In the depth-keeping drive of an underwater vehicle, a lead screw pushes a 20 mm piston against the sea, and this piece must carry the screw's thrust, 1,200 N and at most 1,400, into the barrel round the piston. Taking the barrel's end as datum, the barrel is 25 mm outside with an M22x1 thread 8.5 mm deep; the screw's 12 mm collar ends 5 mm ahead and its coupling begins 8 mm behind, each bearing on a 6 x 14 x 5 thrust bearing, and the piston must be stopped 8 mm ahead. A motor cup, 21.5 mm in bore, starts 2 mm behind the datum and brings 0.83 N·m through three M2 screws 6 mm behind it, at 30°, 150° and 270°, their tips 7.45 mm from the axis; the place is dry, and five are made a year.

Between collar and coupling there are 13 mm, and the two bearings take 10. That leaves a 3 mm wall between them, one bearing for each direction of thrust. At 1,400 N the wall shears over π × 14 × 3 = 132 mm², about 11 MPa, so 6061 is ample.

Everything is round and coaxial, so the block is turned from both ends. Each bearing has a 14.04 mm seat, and the screw passes a 9.5 mm hole.

The threaded nose reaches 8 mm into the barrel, and its front face is the piston's stop. A 2 mm relief behind the thread lets the flange seat squarely on the barrel's end. When the motor draws the piston aft, its torque tends to unscrew the nose, so the thread is set with retaining compound.

Behind the flange, a 7 mm spigot centres the motor cup. Three radial M2 threads hold the cup and take the motor's torque, about 26 N each at 10.7 mm radius. These threads open into the aft bearing's seat, and the screws' tips end 0.4 mm short of it, so no longer screw may be fitted.

CAD program (build123d, mm):

```python
"""Bearing block. Z = 0 is the forward thrust bearing's seat, level with the barrel's end."""

from build123d import *

BOND = 0.04  # play of a thrust bearing in its seat, on the diameter; it is not glued
HARD_COAT = 0.03
PILOT_PLAY = 0.02
STROKE = 60
MOUTH_X = 112.5
CYLINDER_L = 176.5
BARREL_R = 12.5
BARREL_THREAD = 22
CROWN_X = 149
PISTON_L = 102
BARREL_END = MOUTH_X + CYLINDER_L
BLOCK_NOSE = BARREL_END - CROWN_X - PISTON_L - STROKE / 2  # the piston's aft stop
BLOCK_FLANGE, BLOCK_SPIGOT, BLOCK_WALL, BLOCK_HOLE, BLOCK_RELIEF, BLOCK_TAP = 2, 7, 3, 9.5, (2, 20.5), 4.7
THRUST_D = 14
MOUNT_BORE = 21.5
MOUNT_SCREW_Z = 4
MOUNT_ANGLES = (30, 150, 270)
CENTRED_DOWN = (Align.CENTER, Align.CENTER, Align.MAX)


def spoke(z, angle, r):
    """A place on a turned piece whose Z points outward."""
    return Pos(0, 0, z) * Rot(Z=angle) * Rot(Y=90) * Pos(0, 0, r)


def turned(profile):
    """Adds the solid of revolution about Z of a closed (radius, z) profile."""
    with BuildSketch(Plane.XZ) as section:
        Polygon(*profile, align=None)
    revolve(section.sketch, Axis.Z)


def bores(places, d, depth, above=0):
    """Flat-ended holes that go down from each place."""
    with Locations(*[p * Pos(0, 0, above) for p in places]):
        Cylinder(d / 2, depth + above, align=CENTRED_DOWN, mode=Mode.SUBTRACT)


def mount_holes(r, z=MOUNT_SCREW_Z):
    return [spoke(z, a, r) for a in MOUNT_ANGLES]


thread, top, relief, root = BARREL_THREAD / 2, BLOCK_FLANGE + BLOCK_SPIGOT, BLOCK_RELIEF[0], BLOCK_RELIEF[1] / 2
seat, spigot = (THRUST_D + BOND) / 2, (MOUNT_BORE - PILOT_PLAY) / 2 - HARD_COAT
with BuildPart() as housing:
    turned([(seat + 0.3, -BLOCK_NOSE), (thread - 0.7, -BLOCK_NOSE), (thread, 0.7 - BLOCK_NOSE), (thread, -relief), (root, -relief), (root, 0),
            (BARREL_R, 0), (BARREL_R, BLOCK_FLANGE), (spigot, BLOCK_FLANGE), (spigot, top - 0.3), (spigot - 0.3, top),
            (seat + 0.3, top), (seat, top - 0.3), (seat, BLOCK_WALL), (BLOCK_HOLE / 2, BLOCK_WALL), (BLOCK_HOLE / 2, 0), (seat, 0), (seat, 0.3 - BLOCK_NOSE)])
    bores(mount_holes(MOUNT_BORE / 2, BLOCK_FLANGE + MOUNT_SCREW_Z), 2, BLOCK_TAP)

result = housing.part
```
